A tool changer's lever must stay shut until someone pulls a small knob. The pin sits in the lever and drops into the housing's wall. Distances run outward from that wall, along the pin.

- Housing: Ø3.9 hole, 4 mm deep.
- Lever bore: Ø5 to 6 mm, Ø4.8 to a floor at 7.5 mm, then Ø3 to the knob's seat at 8.5 mm. The pin goes in from the wall side.
- Spring: 4.5 mm outside, 3.9 mm inside, 6.2 mm long when fitted; it pushes from the floor toward the wall.
- Knob: M2 thread, 3.4 mm deep, seated at 8.5 mm.
- A pull of 4 mm must free the lever and then stop firmly.
- A tug on the shut lever puts 280 N across the pin at the wall.
- Made 600 times a year; indoor use, handled daily.

The side load decides the nose. It is Ø3.5 and reaches 3.5 mm into the wall, so a 4 mm pull clears it by 0.5 mm. If the 280 N acted right at its tip, 3.2 mm from the flange, the stress would be 280 × 3.2 / 4.2 = 213 MPa. Stainless 420, quenched and tempered tough rather than fully hard, takes this and the knocks of closing.

Guiding matters as much. A Ø4.96 flange runs in the lever's bore near the wall, and a Ø2.96 stem runs in the hole at the far end. The flange also carries the spring. A Ø3.6 shoulder inside the spring ends at 3.5 mm and meets the bore's floor after exactly 4 mm.

Apart from the thread's relief, the diameters shrink from the flange outward, so the pin enters from the wall side and can be turned in one chucking. Flange and stem are ground. The M2 thread has a relief, which lets the knob seat on the stem's end.

The part in CadQuery (millimetres):

```python
"""Catch pin."""

import cadquery as cq

RUN = 0.04
SHOULDER_EDGE = 0.2
CATCH_D, CATCH_BITE, CATCH_TRAVEL = 3.5, 3.5, 4
CATCH_EDGE = 0.4
CATCH_GUIDE_D = 5
CATCH_BORE_DEPTH = 7.5
CATCH_FLANGE_FROM, CATCH_FLANGE_TO = 0.1, 1.3  # the pin's flange runs in the guide and carries the spring
STEM_D, STEM_THREAD_L, STEM_RELIEF_D, STEM_RELIEF_L = 3, 2.8, 1.4, 0.9  # the stem runs in the guide's floor
CATCH_THREAD = 2
KNOB_SEAT = 8.5
CATCH_STOP, CATCH_STOP_D = CATCH_BORE_DEPTH - CATCH_TRAVEL, 3.6  # this shoulder meets the guide's floor


def turned(profile):
    """The solid of a profile of (radius, z) about Z."""
    return cq.Workplane("XZ").polyline(profile).close().revolve(360, (0, 0, 0), (0, 1, 0))


def catch_pin_profile():
    """(radius, z) from the thread's tip to the flange's underside: thread, stem, the shoulder that ends the pull, and flange."""
    thread, stem, flange, tip = CATCH_THREAD / 2, (STEM_D - RUN) / 2, (CATCH_GUIDE_D - RUN) / 2, KNOB_SEAT + STEM_THREAD_L
    return [(thread - SHOULDER_EDGE, tip), (thread, tip - SHOULDER_EDGE), (thread, KNOB_SEAT), (stem, KNOB_SEAT), (stem, CATCH_STOP),
            (CATCH_STOP_D / 2, CATCH_STOP), (CATCH_STOP_D / 2, CATCH_FLANGE_TO), (flange - SHOULDER_EDGE, CATCH_FLANGE_TO),
            (flange, CATCH_FLANGE_TO - SHOULDER_EDGE), (flange, CATCH_FLANGE_FROM)]


pin = turned([(0, KNOB_SEAT + STEM_THREAD_L), *catch_pin_profile(), (0, CATCH_FLANGE_FROM)])

# Nose
nose = (
    cq.Workplane("XY", origin=(0, 0, -CATCH_BITE))
    .circle(CATCH_D / 2)
    .extrude(CATCH_BITE + CATCH_FLANGE_FROM)
    .faces("<Z")
    .edges()
    .chamfer(CATCH_EDGE)
)

# Relief of the thread
relief = (
    cq.Workplane("XY", origin=(0, 0, KNOB_SEAT))
    .circle(STEM_D / 2)
    .circle(STEM_RELIEF_D / 2)
    .extrude(STEM_RELIEF_L)
)

result = pin.union(nose).cut(relief)
```
